- Carries the axle of one driven wheel on a 370 kg floor-cleaning robot.
- Datum: outer face of the steel side rail, on the axle's centre line; sizes run outward.
- Rail: 7.94 mm thick, bore 52.4, four 9 mm holes on a 90 mm circle. Behind it a gearmotor has M8 threads on the same circle, 16 deep, and a 51.95 mm spigot that stands 2.5 mm out of the rail.
- Two 6205 bearings (25 × 52 × 15) lie at 3 to 18 mm and 28 to 43 mm.
- Shaft seal 32 × 47 × 7, outside the bearings.
- The wheel hub turns from 53 mm outward; its rim, 180 mm inside, reaches back to 26 mm.
- Load: 1,800 N upward at 65 mm, with 540 N sideways at the tyre, 125 mm below the axis.
- Wet floor, detergent.
- 300 a year.

Both bearings, the seal and the motor's spigot must share one axis. I turn the housing from a 6061-T6 slug and bore all the seats in one chucking. The 52 mm bore runs 43 mm deep, so the spigot centres in the same bore as the bearings. It ends at a shoulder that stops the outer bearing, and a 47 mm seat beyond it takes the seal.

The outer bearing presses with (1,800 × 54.5 + 540 × 125) / 25 = 6.6 kN, so the barrel is 66 mm across, with 7 mm of wall round the bearings. It ends at 52 mm, 1 mm short of the turning hub.

The flange is 108 mm across and 10 thick. The wheel's 185 N m tries to tip it over its edge, and pulls the two far screws with about 1.1 kN each, little for M8. Anodising protects it against a neutral detergent only: an alkaline one, above about pH 9, eats the film and then the metal, and must not be used.

The part in build123d (millimetres):

```python
"""Bearing housing."""

import math
from build123d import *

CLEAR = {3: 3.4, 4: 4.5, 5: 5.5, 6: 6.6, 8: 9}
RAIL_X = 280
BEARING = (25, 52, 15)
SEAL = (32, 47, 7)
SLEEVE_LONG = 10
COLLAR_X = RAIL_X + 3
DRIVE_PCD = 90
FLANGE = 10
HUB_X = COLLAR_X + 2 * (BEARING[2] + SLEEVE_LONG)


def outline(corners, plane=Plane.XY):
    """A closed sketch through (u, v) or (u, v, corner radius)."""
    with BuildSketch() as sketch:
        Polygon(*[c[:2] for c in corners], align=None)
        for u, v, radius in (c for c in corners if len(c) == 3):
            fillet(sketch.vertices().sort_by_distance((u, v, 0))[0], radius)
    face = sketch.face()
    return plane * (face if face.normal_at().Z > 0 else -face)


def half_section(corners):
    """A turned piece's section through (radius, z) or (radius, z, chamfer)."""
    points = []
    for before, here, after in zip([corners[-1], *corners], corners, [*corners[1:], corners[0]]):
        corner = Vector(here[:2])
        points += [corner + (Vector(end[:2]) - corner).normalized() * here[2] for end in (before, after)] if len(here) == 3 else [corner]
    return outline([(p.X, p.Y) for p in points], Plane.XZ)


def ring(radius, count, start=0):
    return [(radius * math.cos(a), radius * math.sin(a)) for a in (math.radians(start + 360 * k / count) for k in range(count))]


AXLE_SEAT = 2 * BEARING[2] + SLEEVE_LONG

shoulder, long = COLLAR_X + AXLE_SEAT - RAIL_X, HUB_X - RAIL_X - 1
with BuildPart() as housing:
    revolve(half_section([(BEARING[1] / 2, 0, 0.6), (54, 0, 0.5), (54, FLANGE, 0.5), (33, FLANGE), (33, long, 1), (SEAL[1] / 2, long, 0.6), (SEAL[1] / 2, shoulder), (BEARING[1] / 2, shoulder)]), Axis.Z)
    with Locations(*ring(DRIVE_PCD / 2, 4, 45)):
        Hole(CLEAR[8] / 2)

result = housing.part
```
